- Job: the piece from which a drone's stabilised camera hangs, between its roll motor and the housing.
- Datum: the roll axis, x sideways, z up.
- Front: roll motor, 28 mm across, four M2 threads on a 12 mm circle at 45 degrees. A 5 mm brass sleeve passes through the piece into the hollow shaft, centres the motor and takes the cables.
- Housing: three points at (-26, 6), (26, 6) and (0, -23). At each, a 4 mm shoulder passes through the piece between two soft silicone washers of 8 mm.
- Rear: a small controller is taped on, by feet that hold it 2.2 mm off the piece, clear of the motor's 2 mm screw heads.
- Load: 170 g with its centre 45 mm ahead of the piece, at up to 4 g in a turn and 8 g when the parachute opens, which throws the camera up.
- Room: 34 mm radius below the axis.
- 200 a year, outdoors.

All the interfaces lie in one plane, so a flat plate does it: 5052 sheet, laser-cut.

The load is greatest when the parachute opens: 0.17 x 78.5 = 13.3 N, and at 45 mm it tips the plate with 600 N mm. The upper and lower washers are 29 mm apart, so the lower one takes about 21 N. The motor's lower edge then lifts off the plate, so the arm bends from the motor's lower screws, 19 mm from the washer. It is 19 mm wide at the motor's edge and wider above. In 2 mm sheet that is at most 21 x 19 / 12.7 = 31 MPa, far below the 190 MPa or so at which 5052-H32 yields, and the plate stays stiff compared with the silicone.

The outline is a T that covers the motor's screws and the three points and leaves out the rest. Its lowest edge is 28 mm from the axis, inside the 34 mm of room. The washers' holes are 4.6 mm, 0.3 mm clear of the shoulders all round, so that vibration has to go through the silicone. The sleeve gets a 5.2 mm hole, 0.1 mm clear all round. It so centres the motor to about 0.1 mm, which is enough for a plate that floats in silicone.

The part in CadQuery (millimetres):

```python
"""Gimbal base, drawn lying flat: y here is the brief's z (up), and z runs forward from the rear face to the roll motor."""

import math
import cadquery as cq

GIMBAL_HOLES = [(6 * math.cos(math.radians(a)), 6 * math.sin(math.radians(a))) for a in (45, 135, 225, 315)]  # M2 on a 12 mm circle
CABLE_WAY = 5.2
BASE_T = 2
BASE_EARS = [(-26, 6), (26, 6), (0, -23)]

base = (
    cq.Workplane("XY")
    .polyline([(-5.5, -28), (5.5, -28), (11, -9), (31, 0), (31, 11), (-31, 11), (-31, 0), (-11, -9)])
    .close()
    .extrude(BASE_T)
    .edges("|Z")
    .fillet(4)
    .faces(">Z")
    .workplane(origin=(0, 0, BASE_T))
    .pushPoints(GIMBAL_HOLES)
    .hole(2.4)
    .pushPoints(BASE_EARS)
    .hole(4.6)
    .pushPoints([(0, 0)])
    .hole(CABLE_WAY)
)

result = base
```
